Between two battery bundles in a 44 mm bore sits a bulkhead that ties the battery to an aircraft's hull. The front bundle ends at x 0, the rear one starts at x 15; y points to starboard, z up, and angles run from starboard over the top.

Three M2 tie rods pass at radius 19, at 87°, 207° and 327°, and clamp everything. Leads pass outside radius 12.7: near 60° two of 2.6 mm (y 7.75, z 13.4 and y 6.3, z 17.6), near 300° one of 0.8 mm at radius 19.6. The jack's 1.3 mm coax comes in from the front at y 11.8, z 13.2. A 3 mm battery pin passes at radius 15.5, 300°, and must be guided into its socket. Two M2.5 hull screws enter at x 8, 138° and 222°.

It also carries an antenna's M3 shoulder screw (x 10, z 11.5, shoulder seated at y 17), a coaxial jack 3.6 across and 7 long (x 4.5, 343°, outer end at radius 21.5), and a 12×12 push switch, its back at y -16.4, centred at x 25 beside the rear bundle, whose 18.4 mm cells lie at radius 10.9, at 0°, 120° and 240°. A thumb may press that with 30 N. The cells weigh 414 g and see 5 g. Yearly need: 60.

Six jobs meet in 15 mm of length, so one sintered PA12 piece with brass inserts replaces a stack of brackets.

Two end walls of 1.5 mm face the bundles, joined by a ring that slides in the bore with 0.15 mm to spare all round. The tie rods run through pillars of 4.8, so their clamping force goes straight from wall to wall. Both walls are open where the leads pass. At 5 g the cells push with 0.414 × 49 = 20 N, little for two M2.5 screws.

The switch hangs beyond the rear face on a ribbed arm. With 30 N at 10 mm from the root, its T-section (10 × 1.5 with a rib of 5 × 2.9) sees about 16 MPa, which PA12 takes.

The pin's eye has a 3.4 bore and a 0.4 lead-in, to steer it as the bundles close. A solid block behind the antenna gives its M3 insert a seat that doesn't depend on the thin ring.

The part in build123d (millimetres):

```python
"""Front bulkhead. The brief's x 0, its front face, lies at x 196 here; y and z are the same."""

import math
from build123d import *

TUBE_R = 23
TUBE_WALL = 1
BORE_R = TUBE_R - TUBE_WALL
SPIGOT_R = BORE_R - 0.15
WALL = 1.5  # printed shells
LEAD_IN = 0.4
CLEAR = {2: 2.4, 2.5: 2.9, 3: 3.4}  # holes for screws
BUTTON_X = 221
NOSE_SCREW_X = 29.5
AIR_X = 33
AIR_HOLE_R = 14.5
PCB = 1.6
AIR_HOLES = [(s * AIR_HOLE_R / 2**0.5, s * AIR_HOLE_R / 2**0.5) for s in (1, -1)]
PILOT_X = 87
PILOT_HOLES = [(x, y) for x in (-33.5, 33.5) for y in (-14, 14)]
POWER_X = 396
POWER_Z = -9
POWER_HOLES = [(x, y) for x in (-38, 38) for y in (-14, 14)]
BALUN_AFT = 3
SLED_SCREW_X, SLED_SCREW_ANGLE = 112, 330
BULKHEAD_X, BULKHEAD_SCREW_X, BULKHEAD_SCREWS = (196, 211), 204, (138, 222)
SWITCH_Y = -16.4
SWITCH_W = 12
SADDLE_SCREW_X = 443
SADDLE_SCREW_Y = 9
FRAME_BEAM_Z = 18.5
ISOLATOR_X, ISOLATOR_Z, ISOLATOR, ISOLATOR_HOLES = 411.5, -6, (12.7, 6.4, 12.7), (3.8, 9.5)  # its holes: to each side, and above its foot
CRADLE_SCREW = (17.3, 255)
CRADLE_PILOT = (5.6, 3)
CELL_L = 65
VALLEYS, VALLEY_RING, VALLEY_R = (60, 180, 300), 18, 5.3
BUS_T = 0.3
TAB_RING = 15.5
TAB_W = 6
TAB_ANGLES = (VALLEYS[0], *[VALLEYS[2]] * 4, VALLEYS[1])  # plus, the series links and minus each have a valley of their own
BULLET_D = 3
TIE_RING = 19
TIE_ANGLES = (87, 207, 327)
PILLAR_D = 4.2
THRUST_WALL = 2
PAD_GAP = 1.4
BUNDLE_L = CELL_L + 2 * BUS_T
BAY_L = BUNDLE_L + 2 * PAD_GAP
BAY_X = [BULKHEAD_X[0] - BAY_L, BULKHEAD_X[1], BULKHEAD_X[1] + BAY_L]  # one ahead of the bulkhead, for the balance
SLED_END, CRADLE_X = BAY_X[0], BAY_X[2] + BAY_L
RAIL_X = CRADLE_X + THRUST_WALL
AERIAL_X = 206
AERIAL_Z = 11.5
ARM_Y = (24.6, 30.4)
AERIAL_SEAT_Y = 17
SHOULDER_D = 4
COAX_X = 200.5
COAX_ANGLE = 343
JACK = (3.6, 7)
JACK_R = 21.5
JACK_PLUG = (4, 4.5)
LE_X = 361
TE_X = 473
WING_Z = 33.5
UPPER = ((2.2, 48), (8, 22), (32, 7), (112, 18), (105, 7.6))  # the aerofoil from its nose aft: radius and angle of each arc
LOWER = ((2.2, 60), (10, 20), (55, 10))
FLAT = 0.4
SKIN = 0.3
BOND = 0.03
CORE_IN = SKIN + BOND
LAND = 22
LINK_Y = 37.5
HORN_SCREW_X = 455.5
WING_SERVO = (389.5, 33.9)  # output's x and z
FAIRING_SCREWS = ((372, 0), (405.5, 31), (405.5, -31))
PIVOT_X = 415
PIVOT_Z = 30
BASE_T = 5.5
RING_R = 18.2
BASE_SCREWS = (77, 130, 230, 293)
BASE_CBORE_DEPTH = 3.2
EAR_AT = 27
EAR_Z = (0.5, 3.8)
SERVO_L = 23.5
SERVO_H = 20
SERVO_NOSE = 6
LUG_T = 1.2
LUG_HOLE_AT = 2.8
SERVO_HOLES = (SERVO_NOSE + LUG_HOLE_AT, SERVO_NOSE - SERVO_L - LUG_HOLE_AT)
BLADE_T = 1.5
ARM_TOP = 4.8
ARM_MID = ARM_TOP - BLADE_T / 2
ADAPTER_SCREWS = ((482, 30), (482, 150), (488, 270))
POD_SCREW_X = 817
POD_SCREWS = (0, 120, 240)
TAIL = ((822, 23), (830, 22.3), (840, 19.8), (850, 18.6), (878, 18))  # x, radius
TAIL_SPIGOT, TAIL_SPIGOT_R = 812, TUBE_R - WALL - 0.15
PLATE_T = 2
PLATE_SCREW_R = 16.3
RUDDER_X = 856
TAIL_LINK_Y = 6
ELEVATOR_SERVO = (827, 0)
RUDDER_SERVO_Z = 5
TRAY_FOOT = 4
TRAY_FEET = ((-16, -7.5), (16, -7.5), (0, -18.3))
MOTOR_X = TAIL[-1][0] + PLATE_T
DOWN = (Align.CENTER, Align.CENTER, Align.MAX)
CUT = Mode.SUBTRACT


def polar(r, angle):
    return r * math.cos(math.radians(angle)), r * math.sin(math.radians(angle))


def spot(point, way=(0, 0, 1), x=None):
    """A place whose z points along way."""
    return Location(Plane(point, x_dir=x, z_dir=way))


def radial(x, angle, r):
    """A place on the fuselage, facing out; the angle runs from starboard over the top."""
    return spot((x, *polar(r, angle)), (0, *polar(1, angle)), (1, 0, 0))


def aft(x, y=0, z=0):
    return spot((x, y, z), (1, 0, 0), (0, 1, 0))


def sunk(places, depth):
    return [place * Pos(0, 0, -depth) for place in places]


def flats(arcs):
    """The straight stretch ahead of each arc."""
    return [LAND if arc == UPPER[-1] else FLAT for arc in arcs]


def contour(arcs, side, inset=0.0):
    """One face of the aerofoil, inset from the outside: its first point, then (end,) for a line and (middle, end) for an arc."""
    along = lambda a: Vector(*polar(1, a))
    inward = lambda a: Vector(*polar(1, a - 90 * side))
    nose_z = WING_Z
    heading = 90
    for r, turn in LOWER:
        nose_z += FLAT * along(heading).Y + r * (along(heading - turn).X - along(heading).X)
        heading -= turn
    point, heading = Vector(LE_X, nose_z), 90 * side
    path = [(point + inward(heading) * inset,)]
    for (r, turn), flat in zip(arcs, flats(arcs)):
        point += along(heading) * flat
        centre = point + inward(heading) * r
        path += [(point + inward(heading) * inset,), tuple(centre - inward(heading - side * turn * part) * (r - inset) for part in (0.5, 1))]
        heading -= side * turn
        point = centre - inward(heading) * r
    return path + [(point + along(heading) * ((TE_X - point.X) / along(heading).X) + inward(heading) * inset,)]


BACK_SLOPE = sum(turn for _, turn in UPPER) - 90


def back_z(x, depth=0.0):
    """Height of the wing's straight rear upper face, or of a layer that deep under it."""
    return contour(UPPER, 1)[-1][0].Y + (TE_X - x) * math.tan(math.radians(BACK_SLOPE)) - depth / math.cos(math.radians(BACK_SLOPE))


def on_back(x, y, depth=0.0):
    return Location((x, y, back_z(x, depth)), (0, BACK_SLOPE, 0))


SIDES = (-1, 1)  # port, starboard
PIVOT = Pos(PIVOT_X, 0, PIVOT_Z)
AERIAL = spot((AERIAL_X, 0, AERIAL_Z), (0, 1, 0), (1, 0, 0))  # its z is the aircraft's y, its y points down
BOARDS = {"air": aft(AIR_X), "pilot": Pos(PILOT_X, 0, 0), "power": Pos(POWER_X, 0, POWER_Z), "balun": AERIAL * Pos(BALUN_AFT, 0, ARM_Y[1])}
WING_SERVOS = [spot((WING_SERVO[0], s * (LINK_Y - ARM_MID), WING_SERVO[1]), (0, s, 0), (1, 0, 0)) for s in SIDES]
ELEVATOR_AT = spot((ELEVATOR_SERVO[0], TAIL_LINK_Y - ARM_MID, ELEVATOR_SERVO[1]), (0, 1, 0), (1, 0, 0))
RUDDER_AT = Pos(RUDDER_X, 0, RUDDER_SERVO_Z)
TIES, TABS = [polar(TIE_RING, a) for a in TIE_ANGLES], [polar(TAB_RING, a) for a in TAB_ANGLES]
LINK_TAB = TABS[1]
ISOLATOR_AT = Pos(ISOLATOR_X, 0, ISOLATOR_Z)
JACK_AT = radial(COAX_X, COAX_ANGLE, JACK_R)


def lug_screws(servo, way):
    """Where the two screws bear on a servo's lugs, coming from way."""
    return [spot((servo * Pos(x, 0, -SERVO_H / 2)).position + Vector(way) * LUG_T / 2, way) for x in SERVO_HOLES]


def board_screws(board, holes):
    return [BOARDS[board] * Pos(x, y, PCB) for x, y in holes]


NOSE_SCREW = [radial(NOSE_SCREW_X, 270, TUBE_R)]
AIR_SCREWS = board_screws("air", AIR_HOLES)
PILOT_SCREWS = board_screws("pilot", PILOT_HOLES)
POWER_SCREWS = board_screws("power", POWER_HOLES)
CRADLE_SCREWS = [aft(RAIL_X + CRADLE_PILOT[1] + WALL, *polar(*CRADLE_SCREW))]
ISOLATOR_SCREWS = [ISOLATOR_AT * spot((s * ISOLATOR_HOLES[0], -ISOLATOR[1] / 2, ISOLATOR_HOLES[1]), (0, -1, 0)) for s in SIDES]
SLED_SCREW = [radial(SLED_SCREW_X, SLED_SCREW_ANGLE, TUBE_R)]
FRONT_SCREWS = [radial(BULKHEAD_SCREW_X, a, TUBE_R) for a in BULKHEAD_SCREWS]
REAR_SCREWS = [radial(x, a, TUBE_R) for x, a in ADAPTER_SCREWS]
PIVOT_SCREWS = [PIVOT * Pos(*polar(RING_R, a), -BASE_CBORE_DEPTH) for a in BASE_SCREWS]
HUB_SCREWS = [spot((PIVOT_X, s * EAR_AT, PIVOT_Z + EAR_Z[0]), (0, 0, -1)) for s in SIDES]
WING_SERVO_SCREWS = [place for servo in WING_SERVOS for place in lug_screws(servo, (0, 0, -1))]
TAIL_SERVO_SCREWS = lug_screws(ELEVATOR_AT, (0, 0, 1)) + lug_screws(RUDDER_AT, (0, 1, 0))
HORN_SCREWS = [on_back(HORN_SCREW_X, s * LINK_Y) for s in SIDES]
TRAY_SCREWS = [spot((TAIL_SPIGOT - TRAY_FOOT, y, z), (-1, 0, 0)) for y, z in TRAY_FEET]
PLATE_SCREWS = [aft(MOTOR_X, *polar(PLATE_SCREW_R, a)) for a in (45, 135, 225, 315)]
SEAT = TUBE_R - SPIGOT_R + 0.25
HUB_SEAT_Z = PIVOT_Z + EAR_Z[1]
INSERTS = {
    "dome": (2, 3, sunk(NOSE_SCREW, SEAT) + sunk(AIR_SCREWS, PCB)),
    "pilot": (2, 3, sunk(PILOT_SCREWS, PCB)),
    "power": (2, 3, sunk(POWER_SCREWS, PCB)),
    "ties": (2, 3, [aft(SLED_END, y, z) for y, z in TIES]),
    "servo": (2, 3, sunk(WING_SERVO_SCREWS, LUG_T) + [spot((x, y, HUB_SEAT_Z), (0, 0, -1)) for x, y in FAIRING_SCREWS]),
    "horn": (2, 3, sunk(HORN_SCREWS, CORE_IN)),
    "tray": (2, 3, sunk(TAIL_SERVO_SCREWS, LUG_T)),
    "tail": (2, 3, sunk(TRAY_SCREWS, TRAY_FOOT) + sunk(PLATE_SCREWS, PLATE_T)),
    "end plate": (2, 3, sunk(CRADLE_SCREWS, WALL)),
    "bridge": (2, 3, sunk(ISOLATOR_SCREWS, ISOLATOR[1])),
    "bulkhead": (2.5, 4, sunk(FRONT_SCREWS, SEAT)),
    "sled": (2.5, 4, sunk(SLED_SCREW, SEAT)),
    "frame": (2.5, 4, [Pos(SADDLE_SCREW_X, s * SADDLE_SCREW_Y, FRAME_BEAM_Z) for s in SIDES]),
    "hub": (2.5, 4, sunk(HUB_SCREWS, EAR_Z[1] - EAR_Z[0])),
    "adapter": (2.5, 4, sunk(REAR_SCREWS, SEAT)),
    "pod": (2.5, 4, [radial(POD_SCREW_X, a, TAIL_SPIGOT_R - 0.25) for a in POD_SCREWS]),
    "saddle": (3, 4, sunk(PIVOT_SCREWS, BASE_T - BASE_CBORE_DEPTH)),
    "aerial": (3, 5, [AERIAL * Pos(0, 0, AERIAL_SEAT_Y)])}


def boss(places, d, depth, mode=Mode.ADD):
    with Locations(*places):
        Cylinder(d / 2, depth, align=DOWN, mode=mode)


def bore(places, d, depth, above=0.0):
    boss(sunk(places, -above), d, depth + above, CUT)


def block(xs, ys, zs, mode=Mode.ADD):
    with Locations((min(xs), min(ys), min(zs))):
        Box(*(abs(b - a) for a, b in (xs, ys, zs)), align=Align.MIN, mode=mode)


def insert_holes(name, below=2.0, above=0.5):
    """Seats for a set of inserts, with room under them for the screw's tip."""
    m, length, places = INSERTS[name]
    bore(places, m + 1, length, above)
    bore(places, m + 0.4, length + below)


def lead_in(place, d):
    with Locations(place):
        Cone(d / 2, d / 2 + LEAD_IN, LEAD_IN, align=DOWN, mode=CUT)


def valleys():
    """The three cable ways between the cells."""
    with BuildSketch() as ways:
        with PolarLocations(VALLEY_RING + 5, len(VALLEYS), VALLEYS[0]):
            SlotCenterToCenter(10, 2 * VALLEY_R)
    return ways.sketch


def battery_face(radius):
    """What a bulkhead offers the battery: a disc, open at the three cable ways."""
    with BuildSketch() as face:
        Circle(radius)
        add(valleys(), mode=CUT)
    return face.sketch


def ring(xs):
    """A hoop that slides in the tube."""
    with BuildSketch(Plane.YZ.offset(xs[0])) as hoop:
        Circle(SPIGOT_R)
        Circle(SPIGOT_R - WALL, mode=CUT)
    extrude(hoop.sketch, amount=xs[1] - xs[0])


def end_wall(x, thick=WALL):
    extrude(Plane.YZ.offset(x) * battery_face(SPIGOT_R - WALL / 2), amount=thick)


front, rear = BULKHEAD_X
with BuildPart() as bulkhead:
    ring(BULKHEAD_X)
    chamfer(bulkhead.edges().group_by(Axis.X)[0].sort_by(SortBy.RADIUS)[-1], 0.5)
    for x in (front, rear - WALL):
        end_wall(x)
    with BuildSketch(Plane.YZ.offset(AERIAL_X - 4)):  # block behind the antenna
        with Locations((9.3, AERIAL_Z)):
            Rectangle(AERIAL_SEAT_Y - 9.3, 8, align=(Align.MIN, Align.CENTER))
        with Locations((15, AERIAL_Z - 2)):
            Rectangle(8, 4, align=(Align.MIN, Align.MAX))
        Circle(SPIGOT_R - 0.3, mode=Mode.INTERSECT)
    extrude(amount=rear - AERIAL_X + 4)
    boss([aft(rear, y, z) for y, z in TIES], PILLAR_D + 0.6, rear - front)
    boss(sunk([JACK_AT], 0.2), JACK[0] + 3, JACK[1] - 0.2)
    boss([radial(BULKHEAD_SCREW_X, a, SPIGOT_R - 0.5) for a in BULKHEAD_SCREWS], 7, 5.5)
    block(BULKHEAD_X, (SWITCH_Y, -10), (-7, 7))  # root of the ribbed arm for the switch
    block((rear, BUTTON_X + SWITCH_W / 2), (SWITCH_Y, SWITCH_Y + WALL), (-5, 5))
    block((rear, BUTTON_X + SWITCH_W / 2), (SWITCH_Y, -12), (-2.5, 2.5))
    boss([aft(rear, *LINK_TAB)], TAB_W + 0.4, 2 * WALL)  # eye that guides the battery pin
    bore([aft(rear, *LINK_TAB)], BULLET_D + 0.4, 2 * WALL)
    lead_in(spot((rear - 2 * WALL, *LINK_TAB), (-1, 0, 0)), BULLET_D + 0.4)
    bore([aft(rear, y, z) for y, z in TIES], CLEAR[2], rear - front)
    bore([JACK_AT], JACK[0] + 0.2, JACK[1])
    bore([JACK_AT], JACK_PLUG[0] + 0.6, 0, above=1)
    insert_holes("bulkhead", above=7)
    insert_holes("aerial", below=3, above=0)
    bore(INSERTS["aerial"][2], SHOULDER_D + 0.4, 0, above=5)

result = bulkhead.part
```
